Please design the outlet boss on the closed end of a pump barrel. It holds the check valve and the outlet fitting.

Datum: outer face of the barrel's end plate, in mm. The plate is 2.5 thick, weldable steel, with an 8.2 hole; the joint must be airtight and permanent. The valve is a rubber ball of 5 diameter that must close toward the barrel, with its centre 3.8 from the datum, and lift by 1.5. The fitting screws in with an M10 x 1 thread. Its plain nose, 8.4 across, ends at 6.5. An O-ring, 8.5 x 1.5, sits on its neck, 8.6 across, between 17.5 and 20. There a lock nut, 14 across flats, bears on the boss.

Air at 7 bar; no passage under 2. A cross sleeve on the same plate comes within 18 of the boss's axis. We need 200,000 a year.

The boss is welded to the plate, so it is mild steel, S235. It is turned from bar in one chucking, which keeps seat, thread and seal bore in line.

A spigot of 8 mm centres it in the plate's hole. The body is 15 mm across and 20 mm long, so the sleeve is well clear and there is room for a weld all round.

Inside, a 3 mm port opens into a 90 degree seat, 5.2 mm wide, countersunk at the bottom of the tap drill's hole. The M10 x 1 thread runs to 5.5 mm from the plate, past the fitting's nose, so the fitting can't jam on the thread's end.

At the mouth, a bore of 11 mm leaves 1.2 mm round the neck for the 1.5 mm O-ring, a squeeze of 20%. It opens to 11.7 mm at 30 degrees, so that the ring isn't cut on entry.

The model, in CadQuery:

```python
"""Boss. The O-ring's bore ends in a cone that starts the thread. The ball's seat is countersunk between the tap drill's cone and the port."""

from math import radians, tan
import cadquery as cq

DRILL_CONE = tan(radians(31))  # height of a 118 degree point, for each mm of radius
END_T = 2.5
THREAD = 10
PITCH = 1
PORT = 3
BOSS_D = 15
BOSS_L = 20
BOSS_EDGE = 0.4
BOSS_SPIGOT = 8
BOSS_DRILL = 16
BOSS_TAP = 14.5
SEAT_D = 5.2
NECK_L = 2.5
NECK_BORE = 11
NECK_MOUTH, NECK_LEAD = 11.7, 0.6  # leads it in at 30 degrees
SEAT_TOP = BOSS_L - BOSS_DRILL - (THREAD - PITCH - SEAT_D) / 2 * DRILL_CONE
SEAT_TIP = SEAT_TOP - SEAT_D / 2

r, core = BOSS_D / 2, (THREAD - PITCH) / 2
boss = (
    cq.Workplane("XZ")
    .polyline([
        (PORT / 2, -END_T),
        (BOSS_SPIGOT / 2, -END_T),
        (BOSS_SPIGOT / 2, 0),
        (r, 0),
        (r, BOSS_L - BOSS_EDGE),
        (r - BOSS_EDGE, BOSS_L),
        (NECK_MOUTH / 2, BOSS_L),
        (NECK_BORE / 2, BOSS_L - NECK_LEAD),
        (NECK_BORE / 2, BOSS_L - NECK_L),
        (THREAD / 2, BOSS_L - NECK_L - (NECK_BORE - THREAD) / 2 * DRILL_CONE),
        (THREAD / 2, BOSS_L - BOSS_TAP),
        (core, BOSS_L - BOSS_TAP),
        (core, BOSS_L - BOSS_DRILL),
        (SEAT_D / 2, SEAT_TOP),
        (PORT / 2, SEAT_TIP + PORT / 2),
    ])
    .close()
    .revolve(360, (0, 0, 0), (0, 1, 0))
)

result = boss
```
